The robot walks hand over hand under a 3.2 mm cord, and this arm is its right hand. Make 30 a year.

Put the datum at the crank pivot, midway between the faces that guide the arm there; z runs to the upper pivot and x toward the cord. The upper pivot is at z 32. Both pins have 6.1 mm journals, with guiding faces at x ±2.3.

The cord runs square to x and z, at x 27.3 and about z 90. The arm must hook over it from above, be held by weight alone, and lift off freely. It carries 1.8 N, leaning up to about 19° either way.

A mirrored hook passes over this one about 12 mm higher, then the roles change. Expect a loaded hook to give about 3.6 mm outward.

At one point of the stride, a fixed 10.8 mm ring in the arm's own plane comes within 9.5 mm of the line between the pivots, centre to line.

The hook sits 27.3 mm to the side of the pivots, so the load bends the arm: 1.8 N × 27.3 mm = 49 N mm. A 4.2 mm round rod sees 6.7 MPa from that, and about 8 MPa when the arm leans 19°.

PLA is strongest along its layers. I print the arm lying on supports, so that they follow the rod and run round the hook. Both eyes then stand on edge, and a drill makes them round at 6.3 mm.

The flat link is 4.4 mm thick, for 0.1 mm of play at each face. Its 5.25 mm width passes the fixed ring with about 1.5 mm to spare.

The rod curves in on a radius of about 79 mm. Its end lies 1.6 mm past the cord's plane, to allow for the give of the hook that carries. A blunt 4.3 mm barb, square to the rod, completes an inverted vee that centres the cord. Its heel is chamfered back.

The model, in FreeCAD:

```python
"""Right arm. Crank eye on the x axis, the arm along +z; the rod bows toward +x and ends in the hook."""

import math
import FreeCAD as App
import Part
from FreeCAD import Vector

COUPLER = 32
RUN_BORE = 6.3
LEAD_IN = 0.3
ARM_X = 27.3                # from the arm's middle to the cord's plane
LINK_W = 5.25
ARM_T = 4.4
EYE_D = 12
CRANK_D = 13.2
ROD_D, ROD_START = 4.2, 35
HOOK_APEX = 96.3
BARB_D, BARB_L, BARB_POINT, BARB_HEEL = 4.3, 11.8, 4.2, 1.2
OVERBOW = 1.6               # past the cord's plane when unloaded: the hook that carries gives 3.6 outward, and the other must pass over it
APEX_X = ARM_X + OVERBOW
BOW_R = ((HOOK_APEX - ROD_START) ** 2 + APEX_X ** 2) / (2 * APEX_X)
BOW_ANGLE = math.degrees(math.asin((HOOK_APEX - ROD_START) / BOW_R))


def turned(profile):
    """A solid of revolution about z through (radius, z) corners."""
    points = [Vector(x, 0, z) for x, z in profile]
    face = Part.Face(Part.makePolygon(points + points[:1]))
    return face.revolve(Vector(0, 0, 0), Vector(0, 0, 1), 360)


def bore(d, length):
    """A hole with a lead-in at each mouth."""
    r = d / 2
    return turned([(0, 0), (r + LEAD_IN, 0), (r, LEAD_IN), (r, length - LEAD_IN), (r + LEAD_IN, length), (0, length)])


r = BARB_D / 2
heading = App.Rotation(Vector(0, 1, 0), BOW_ANGLE).multVec(Vector(0, 0, 1))
down = Vector(heading.z, 0, -heading.x)
apex = Vector(APEX_X, 0, HOOK_APEX)

# Link with an eye at each end
x, y = -ARM_T / 2, LINK_W / 2
crank_z = math.sqrt((CRANK_D / 2) ** 2 - y ** 2)
eye_z = COUPLER - math.sqrt((EYE_D / 2) ** 2 - y ** 2)
outline = Part.Wire([
    Part.Arc(Vector(x, -y, crank_z), Vector(x, 0, -CRANK_D / 2), Vector(x, y, crank_z)).toShape(),
    Part.LineSegment(Vector(x, y, crank_z), Vector(x, y, eye_z)).toShape(),
    Part.Arc(Vector(x, y, eye_z), Vector(x, 0, COUPLER + EYE_D / 2), Vector(x, -y, eye_z)).toShape(),
    Part.LineSegment(Vector(x, -y, eye_z), Vector(x, -y, crank_z)).toShape(),
])
link = Part.Face(outline).extrude(Vector(ARM_T, 0, 0))

# Bowed rod
section = Part.Face(Part.Wire(Part.makeCircle(ROD_D / 2, Vector(0, 0, ROD_START))))
rod = section.revolve(Vector(BOW_R, 0, ROD_START), Vector(0, 1, 0), BOW_ANGLE)

# Barb, square to the rod's end, with a blunt point
barb = turned([(0, -r), (r - BARB_HEEL, -r), (r, BARB_HEEL - r), (r, BARB_L), (0.8, BARB_L + BARB_POINT), (0, BARB_L + BARB_POINT)])
barb.Placement = App.Placement(apex, App.Rotation(heading, Vector(0, -1, 0), down, "ZXY"))

arm = link.fuse([rod, barb]).removeSplitter()

for z in (0, COUPLER):
    hole = bore(RUN_BORE, ARM_T)
    hole.Placement = App.Placement(Vector(-ARM_T / 2, 0, z), App.Rotation(Vector(0, 1, 0), 90))
    arm = arm.cut(hole)

result = arm.removeSplitter()
Part.show(result)
```
